Left wall of a mower's shell, one per machine. Datum: ground on the machine's centreline, between the middle wheels; x rearward, z up, y to the right, mm.

- Front: meets the nose along (−262, −303, 590), (−235, −405, 590), (−402, −405, 486), (−375, −378, 340).
- Top: the lid's opening has its edge at y = −303, back to x = 325.
- Rear: the cover sits at x = 481, on M6 screws at y = −387, z = 400 and 470, and one on top at x = 401, z = 548.
- Bottom: M6 screws into the frame, y = −376, at x = −255, −160, 20, z = 250.
- Keep clear, up to z = 288: track-frame pads, 50 long, at x = −110 and 205; pivots at x = −312 and 278, 45 across, whose keeper plates reach x = −394 and 360. Also a 32 mm shaft at x = 160, z = 326.
- A trim band takes seven M5 screws. A charging socket needs a 24 mm hole at x = 440, z = 320, and M4 screws at x = 419, z = 323 and x = 461, z = 317. A tie needs a 5 mm hole at x = −294, z = 415.

The engine behind needs plenty of air. The track runs outside y = −425. Nearer still is the track frame's upright plate, at y = −411 and up to z = 456; its nuts at x = 110 and 210, z = 326, reach in to y = −400.

Much of the upper wall is an air inlet, and the lower part must fit around the running gear. Laser cutting does both in one blank of 1.5 mm DC01, which is then bent.

The upper wall stands at y = −405. Its honeycomb has hexagons 15.5 mm across flats at 20.5 mm pitch. That leaves 5 mm webs and opens about 57% of the field, while large debris stays out.

Below a crease the sheet tucks inward to the frame, away from the track. A skirt then hangs down and is screwed to the rail. It is cut away around the front pad and pivot, and it ends ahead of the drive shaft. Behind that, the tucked facet ends above the rear pad and pivot.

Flanges of 30 mm at the top and rear carry the cover. Screws into the sheet get clinch nuts, since 1.5 mm can't hold a thread.

The part in CadQuery (millimetres):

```python
"""Left side."""

import math
import cadquery as cq

CLEAR = {3: 3.4, 4: 4.5, 5: 5.5, 6: 6.6, 8: 9, 10: 11, 12: 13.5, 16: 17}  # clearance hole for each thread
CLINCH_HOLE = {4: 5.4, 5: 6.4, 6: 8.7}
RIVET_HEAD = 0.6
BEND_R = {1: 1, 1.5: 1.5, 2: 2.5, 3: 4, 4: 5, 5: 6, 6: 8}  # inside radius for each sheet thickness
SEAM_GAP = 0.4
DRIVE_X, DRIVE_Z = 160, 326
SHAFT_COLLAR = 32
RAIL_H = 60
RAIL_Z = 258
RAIL_OUT = 376
RAIL_X = (-400, 480)
RAIL_TOP = RAIL_Z + RAIL_H / 2
PAD_X = (-110, 205)
PAD_L = 50
ROCK_X = (-312, 278)
SKIN, SHELL_Y, SHELL_TOP, WAIST_Y, SHELL_BOTTOM = 1.5, 405, 590, RAIL_OUT + RIVET_HEAD + 1.5, 226
BROW, BEAK, CHEEK, CHIN = (-340, 130, 570), (-511, 200, 452), (-402, SHELL_Y, 486), (-474, 195, 315)
WAIST_Z, FALL = 340, 0.136  # waist and crease fall to the rear by FALL
OPENING_Y = 303
SHOULDER_X = 325
TAIL_Z, TAIL_X, TAIL_KNEE, TAIL_FLANGE = 548, (358, 428, RAIL_X[1] + RIVET_HEAD), 496, 30
MESH_PITCH, MESH_HOLE = 20.5, 15.5
WINDOW_TOP = 554
BAND_SCREWS, BAND_TOP_SCREWS = [(-342, 496), (-264, 497), (42, 570), (316, 412), (348, 406)], [(-126, 374), (249, 374)]
SKIRT_SCREWS = [(-255, 250), (-160, 250), (20, 250)]
TAIL_SCREWS = (400, 470)
TAIL_SCREW_Y = 387
TIE_HOLE, TIE_HOLE_AT = 5, (-294, 415)
SOCKET_X = 440
SOCKET_Z = 320


def flip(point):
    return (point[0], -point[1], *point[2:])


def on_plane(corners, x=None, y=None, z=None):
    """The point with two given coordinates on the plane through three corners."""
    a, b, c = (cq.Vector(p) for p in corners)
    normal, point = (b - a).cross(c - a), [x, y, z]
    k = point.index(None)
    n = normal.toTuple()
    point[k] = (normal.dot(a) - sum(m * v for m, v in zip(n, point) if v is not None)) / n[k]
    return tuple(point)


def rounded_face(corners, radii):
    """A flat polygon whose corners have these radii."""
    runs = []
    for before, p, after, r in zip(corners[-1:] + corners[:-1], corners, corners[1:] + corners[:1], radii):
        if not r:
            runs.append((p,))
            continue
        u, v = (before - p).normalized(), (after - p).normalized()
        half = u.getAngle(v) / 2
        runs.append((p + u * (r / math.tan(half)), p + (u + v).normalized() * (r / math.sin(half) - r), p + v * (r / math.tan(half))))
    edges = []
    for run, following in zip(runs, runs[1:] + runs[:1]):
        if len(run) == 3:
            edges.append(cq.Edge.makeThreePointArc(*run))
        if (following[0] - run[-1]).Length > 1e-5:
            edges.append(cq.Edge.makeLine(run[-1], following[0]))
    return cq.Face.makeFromWires(cq.Wire.assembleEdges(edges))


def folded(facets, t, inward, short=()):
    """Sheet of thickness t behind flat facets, each a list of corners (x, y, z) or (x, y, z, radius).

    inward: the side of the first facet on which the metal lies. A facet is bent from the last one before it that shares an edge; other shared edges are open seams.
    An edge between two corners of short stops one thickness early, behind the sheet that it is welded to.
    """
    r, loops, normals, setbacks, bends = BEND_R[t], [], [], [], []

    def edges_of(loop):
        return [(a[0], b[0]) for a, b in zip(loop, loop[1:] + loop[:1])]

    def normal_of(loop):
        return sum((a.cross(b) for a, b in edges_of(loop)), cq.Vector()).normalized()

    def overlap(one, other):
        way = (one[1] - one[0]).normalized()
        along = sorted((p - one[0]).dot(way) for p in other)
        return max(along[0], 0), min(along[1], (one[1] - one[0]).Length)

    def shared(loop):
        return [(k, i, j) for k in reversed(range(len(loops))) for i, one in enumerate(edges_of(loops[k])) for j, other in enumerate(edges_of(loop))
                if all((p - one[0]).cross((one[1] - one[0]).normalized()).Length < 0.01 for p in other) and overlap(one, other)[1] - overlap(one, other)[0] > 1]

    for facet in facets:
        loop = [(cq.Vector(*c[:3]), c[3] if len(c) > 3 else 0) for c in facet]
        if loops:
            k, i, j = shared(loop)[0]
            (a, b), (c, d) = edges_of(loops[k])[i], edges_of(loop)[j]
            backward = (b - a).dot(d - c) > 0
        else:
            backward = normal_of(loop).dot(cq.Vector(inward)) > 0
        if backward:
            loop.reverse()
        normal, back = normal_of(loop), [t * all(p.toTuple() in short for p in edge) for edge in edges_of(loop)]
        for n, (k, i, j) in enumerate(shared(loop)):
            a, b = edges_of(loops[k])[i]
            convex, angle = (b - a).cross(normals[k]).dot(normal) > 0, normals[k].getAngle(normal)
            setbacks[k][i] = back[j] = ((0 if n else r) + t * convex) * math.tan(angle / 2) + (SEAM_GAP / 2 if n else 0)
            if not n:
                bends.append((k, i, len(loops), j, convex, math.degrees(angle)))
        loops.append(loop)
        normals.append(normal)
        setbacks.append(back)

    solids, trimmed = [], []
    for loop, normal, back in zip(loops, normals, setbacks):
        ways = [(b - a).normalized() for a, b in edges_of(loop)]
        inside = [normal.cross(w) for w in ways]
        corners = [p + inside[i] * back[i] + ways[i] * ((back[i - 1] - back[i] * inside[i].dot(inside[i - 1])) / ways[i].dot(inside[i - 1]))
                   for i, (p, _) in enumerate(loop)]
        trimmed.append(edges_of([(p,) for p in corners]))
        solids.append(cq.Solid.extrudeLinear(rounded_face(corners, [c[1] for c in loop]), normal * -t))
    for k, i, m, j, convex, angle in bends:
        start, end = trimmed[k][i]
        a, b = (start + (end - start).normalized() * v for v in overlap(trimmed[k][i], trimmed[m][j]))
        section = rounded_face([a, b, b - normals[k] * t, a - normals[k] * t], [0] * 4)
        centre = a + normals[k] * (-r - t if convex else r)
        solids.append(cq.Solid.revolve(section, angle, centre, centre + normals[k].cross(normals[m])))
    return solids[0].fuse(*solids[1:], tol=1e-4).clean()


def bores(workplane, d, points, reach=8):
    """Round bars through these points of the workplane, to be cut away as holes."""
    return workplane.pushPoints(points).circle(d / 2).extrude(reach, both=True)


CHEEK_FACET = (BROW, BEAK, CHEEK)
TEMPLE = on_plane(CHEEK_FACET, y=SHELL_Y, z=SHELL_TOP)
CROWN = on_plane(CHEEK_FACET, y=OPENING_Y, z=SHELL_TOP)
JAW = on_plane((BEAK, CHEEK, CHIN), y=WAIST_Y, z=WAIST_Z)


def crease(x):
    return (x, SHELL_Y, CHEEK[2] - FALL * (x - CHEEK[0]))


def waist(x):
    return (x, WAIST_Y, WAIST_Z - FALL * (x - JAW[0]))


def tuck(x, z):
    """A point of the side's tucked-in facet."""
    return on_plane((CHEEK, crease(0), JAW), x=x, z=z)


def tuck_workplane(x, z):
    """On the tucked-in facet, its x parallel to the crease."""
    a, b, c = (cq.Vector(flip(p)) for p in (CHEEK, crease(0), JAW))
    return cq.Workplane(cq.Plane(origin=flip(tuck(x, z)), xDir=(1, 0, -FALL), normal=(b - a).cross(c - a)))


def mesh_holes():
    """Centres of the honeycomb, in rows parallel to the crease, inside the band's window.

    Each is (distance above the crease, distance forward of the cheek).
    """
    spots, slope = [], math.hypot(1, FALL)
    for row in range(9):
        for k in range(40):
            along, rise = MESH_PITCH * (k + row % 2 / 2), 19 + row * MESH_PITCH * math.sqrt(3) / 2
            x = CHEEK[0] + (along + FALL * rise) / slope
            z = CHEEK[2] + (rise - FALL * along) / slope
            if z < WINDOW_TOP - 2 and z < 478 + 0.7 * (x + 250) and -246 < x < 243 + 0.36 * (WINDOW_TOP - z):
                spots.append((rise, -along))
    return spots


rear, flange_y, rail_top = TAIL_X[2], SHELL_Y - TAIL_FLANGE, RAIL_TOP + 5
shoulder, step = (SHOULDER_X, SHELL_Y, SHELL_TOP), (TAIL_X[0], SHELL_Y, TAIL_Z + 4)
wall = [CHEEK, TEMPLE, shoulder, step, (TAIL_X[0], SHELL_Y, TAIL_Z), (TAIL_X[1], SHELL_Y, TAIL_Z), (rear, SHELL_Y, TAIL_KNEE), crease(rear)]
top = [TEMPLE, CROWN, (SHOULDER_X, OPENING_Y, SHELL_TOP), shoulder]
flap = [shoulder, top[2], (step[0], OPENING_Y, step[2]), step]
top_flange = [(x, y, TAIL_Z, r) for x, y, r in ((TAIL_X[0] + 8, SHELL_Y, 0), (TAIL_X[1] - 6, SHELL_Y, 0), (TAIL_X[1] - 6, flange_y, 3), (TAIL_X[0] + 8, flange_y, 3))]
rear_flange = [(rear, y, z, r) for y, z, r in ((SHELL_Y, TAIL_KNEE - 8, 0), (SHELL_Y, TAIL_SCREWS[0] - 20, 0),
                                               (flange_y, TAIL_SCREWS[0] - 20, 3), (flange_y, TAIL_KNEE - 8, 3))]
# the drive shaft, the rear pad and the rear pivot pass under the tucked facet
shaft, skirt_end = SHAFT_COLLAR / 2 + 5, DRIVE_X - SHAFT_COLLAR / 2 - 5
tucked = [CHEEK, crease(rear), waist(rear), waist(385), (*tuck(370, rail_top), 6), (*tuck(DRIVE_X + shaft, rail_top), 4),
          (*tuck(DRIVE_X + shaft, DRIVE_Z + shaft), 15), (*tuck(skirt_end, DRIVE_Z + shaft), 15), waist(skirt_end), JAW]
pad = (PAD_X[0] - PAD_L / 2 - 8, PAD_X[0] + PAD_L / 2 + 8)
hem = [(skirt_end, SHELL_BOTTOM, 4), (pad[1], SHELL_BOTTOM, 4), (pad[1], rail_top, 4), (pad[0], rail_top, 4), (pad[0], SHELL_BOTTOM, 4),
       (ROCK_X[0] + 32, SHELL_BOTTOM, 4), (ROCK_X[0] + 32, rail_top, 8), (JAW[0], rail_top, 0)]
skirt = [JAW, waist(skirt_end), *[(x, WAIST_Y, z, r) for x, z, r in hem]]

panel = cq.Workplane(obj=folded([[flip(p) for p in facet] for facet in (wall, top, flap, top_flange, rear_flange, tucked, skirt)], SKIN,
                                (0, 1, 0), short=[flip(p) for p in (CROWN, TEMPLE, CHEEK, JAW)]))

# band screws, on the outer face and the top
panel = panel.cut(bores(cq.Workplane("XZ", origin=(0, -SHELL_Y, 0)), CLINCH_HOLE[5], BAND_SCREWS, 3))
panel = panel.cut(bores(cq.Workplane("XY", origin=(0, 0, SHELL_TOP)), CLINCH_HOLE[5], [flip(p) for p in BAND_TOP_SCREWS], 3))

# tail screws, on the flanges
panel = panel.cut(bores(cq.Workplane("YZ", origin=(rear, 0, 0)), CLINCH_HOLE[6], [(-TAIL_SCREW_Y, z) for z in TAIL_SCREWS], 3))
panel = panel.cut(bores(cq.Workplane("XY", origin=(0, 0, TAIL_Z)), CLINCH_HOLE[6], [((TAIL_X[0] + TAIL_X[1]) / 2 + 8, -TAIL_SCREW_Y)], 3))

panel = panel.cut(bores(cq.Workplane("XZ", origin=(0, -WAIST_Y, 0)), CLEAR[6], SKIRT_SCREWS))
panel = panel.cut(bores(tuck_workplane(*TIE_HOLE_AT), TIE_HOLE, [(0, 0)]))

# charging socket
panel = panel.cut(bores(tuck_workplane(SOCKET_X, SOCKET_Z), 24, [(0, 0)]))
panel = panel.cut(bores(tuck_workplane(SOCKET_X, SOCKET_Z), CLINCH_HOLE[4], [(-21, 0), (21, 0)]))

# honeycomb, each hole with a corner pointing square to the crease
mesh = (
    cq.Workplane(cq.Plane(origin=(CHEEK[0], SKIN - SHELL_Y, CHEEK[2]), xDir=(FALL, 0, 1), normal=(0, -1, 0)))
    .pushPoints(mesh_holes())
    .polygon(6, MESH_HOLE / math.cos(math.pi / 6))
    .extrude(SKIN)
)
panel = panel.cut(mesh)

result = panel
```
